In a water valve, a threaded bonnet screws down to clamp a plastic frame, and a rubber diaphragm lies on top of that frame. The bonnet must not drag the rubber round as it turns. Your part separates them. The frame's rim face is the datum.

The frame offers a hard rim from 50.0 to 52.3 mm diameter. Inside that is a channel with the diaphragm's bead, which has to be covered. The diaphragm's fold begins inside 42.4 mm and rises to +3 mm with the valve open. Its crown is a half-round of 2.3 mm radius, which rolls up to +5.2 mm over the valve's 4.4 mm stroke. Under pressure the fold's outer side leans outwards and needs backing.

The bonnet's end face, 46 to 52.4 mm in diameter, stops at +1.6 mm. The ring goes in through a threaded bore of 52.8 mm, which widens to 55.4 mm below +1.4 mm. Thrust through the joint reaches 2.9 kN in a fault. Dry side, 5 to 40 °C, 100,000 pieces a year.

Acetal slides well against the bonnet's end, so the ring can stay still on the frame while the bonnet turns. It is injection moulded.

The flange is 1.6 mm thick and 52.4 mm across. Its flat underside covers the bead's channel and rests on the hard rim, which therefore takes the thrust instead of the rubber: 2,900 N over 185 mm² is 16 MPa, well within acetal's strength.

A collar rises inside the bonnet's bore to 4 mm. That is 1 mm higher than the fold with the valve open, but 1.2 mm lower at the end of the valve's stroke. The rubber leaves the wall where its crown begins, at 5.2 - 2.3 = 2.9 mm at most, so the collar still backs the whole of the fold's outer side. It is 45.2 to 45.4 mm outside, so it also keeps the ring central under the 46 mm bore. The bottom inner edge, where the diaphragm bends upwards, is rounded to 0.6 mm so that it doesn't cut.

CAD program (CadQuery, mm):

```python
"""Slip ring. Keeps the turning bonnet from twisting the diaphragm."""

import cadquery as cq

CAGE_R = 26.2
CLAMP_R = 21.3
SLIP_T = 1.6

points = [(CLAMP_R, 0), (CAGE_R, 0), (CAGE_R, SLIP_T), (22.7, SLIP_T), (22.6, 4), (CLAMP_R + 0.3, 4)]

result = (
    cq.Workplane("XZ")
    .polyline(points)
    .close()
    .revolve(360, (0, 0), (0, 1))
    # root of the collar
    .edges("%CIRCLE")
    .filter(lambda e: abs(e.radius() - 22.7) < 0.01)
    .fillet(0.2)
    # lower edge of the bore
    .edges("%CIRCLE")
    .filter(lambda e: abs(e.radius() - CLAMP_R) < 0.01)
    .fillet(0.6)
)
```
